Design the stand that carries the lid hinges of an upright cleaning robot above its steel top deck.

Take the hinge axis as datum. It runs across the machine, 92 mm above the deck's top face. Two torque hinges sit on it, 90 mm to each side of the centre. Their fixed leaves have flat backs 6.5 mm behind the axis and need support there. Each leaf has two M5 threads, 15 mm to either side of its middle and 22 mm below the axis. The barrels have a radius of 6.5 mm. Each fixed leaf has a stop for the open lid, which stands up to 4.3 mm out behind the flat back and reaches down to 10.8 mm below the axis.

The deck offers solid metal from 54 mm behind the axis to 45 mm ahead, and the lid's own plate swings ahead of the leaves, never lower than 42 mm above the deck. Keep within 150 mm of the centre at each side. Together the hinges resist closing with 14 N m. Some rain may reach it. 300 a year.

Both hinges must share one straight axis, so a single angle carries them. It is laser-cut and folded from 3 mm S235, welded to the deck and coated with it against rain.

The upright's front face is the plane for the leaves, 6.5 mm behind the axis. It rises 81 mm and stops 11 mm under the axis, clear of the barrels and 0.2 mm below the leaves' stops. The foot turns rearward, 37.5 mm long over all, and leaves the deck ahead free; the lid's plate, 42 mm up, would clear a foot there too. It ends on solid deck.

The angle is 250 mm wide, 20 mm beyond the outer screws. Four 5.5 mm holes let M5 screws enter the leaves from behind.

Closing the lid bends the upright with 14 N m. Over 250 mm of 3 mm sheet the modulus is 375 mm³, so the stress is 37 MPa.

CAD program (FreeCAD, mm):

```python
"""Hinge bracket. x points forward, y left and z up; the hinge axis lies at x = 36, z = 1000, and the deck's top face at z = 908."""

import math
import FreeCAD as App
import Part
from FreeCAD import Vector

SIDES = (-1, 1)
CLEAR = {3: 3.4, 4: 4.5, 5: 5.5, 6: 6.6, 8: 9}  # clearance holes

PLATE_T = 3
TOP_DECK_Z = 905
HINGE_X = 36
HINGE_Z = 1000
HINGE_Y = 90
HINGE_R = 6.5
LEAF_SCREWS = [(s * 15, -22) for s in SIDES]
HINGE_SCREWS = [(s * HINGE_Y + y, HINGE_Z + z) for s in SIDES for y, z in LEAF_SCREWS]
TONGUE_Y = 125

x, foot = HINGE_X - HINGE_R, TOP_DECK_Z + PLATE_T
back, top = -8, HINGE_Z - 11
inner, outer = PLATE_T, 2 * PLATE_T  # bend radii
bend_x, bend_z = x - outer, foot + outer  # bend centre


def point(u, w):
    """A point of the section, on the bracket's right end."""
    return Vector(u, -TONGUE_Y, w)


def bend(r, start, end):
    """A quarter arc of radius r about the bend centre."""
    run = r * math.sqrt(0.5)
    return Part.Arc(start, point(bend_x + run, bend_z - run), end).toShape()


p1 = point(back, foot)
p2 = point(bend_x, foot)
p3 = point(x, bend_z)
p4 = point(x, top)
p5 = point(x - PLATE_T, top)
p6 = point(x - PLATE_T, bend_z)
p7 = point(bend_x, foot + PLATE_T)
p8 = point(back, foot + PLATE_T)

section = Part.Wire([
    Part.makeLine(p1, p2),
    bend(outer, p2, p3),
    Part.makeLine(p3, p4),
    Part.makeLine(p4, p5),
    Part.makeLine(p5, p6),
    bend(inner, p6, p7),
    Part.makeLine(p7, p8),
    Part.makeLine(p8, p1),
])
bracket = Part.Face(section).extrude(Vector(0, 2 * TONGUE_Y, 0))

for y, z in HINGE_SCREWS:
    hole = Part.makeCylinder(CLEAR[5] / 2, PLATE_T + 2, Vector(x - PLATE_T - 1, y, z), Vector(1, 0, 0))
    bracket = bracket.cut(hole)

result = bracket
Part.show(result)
```
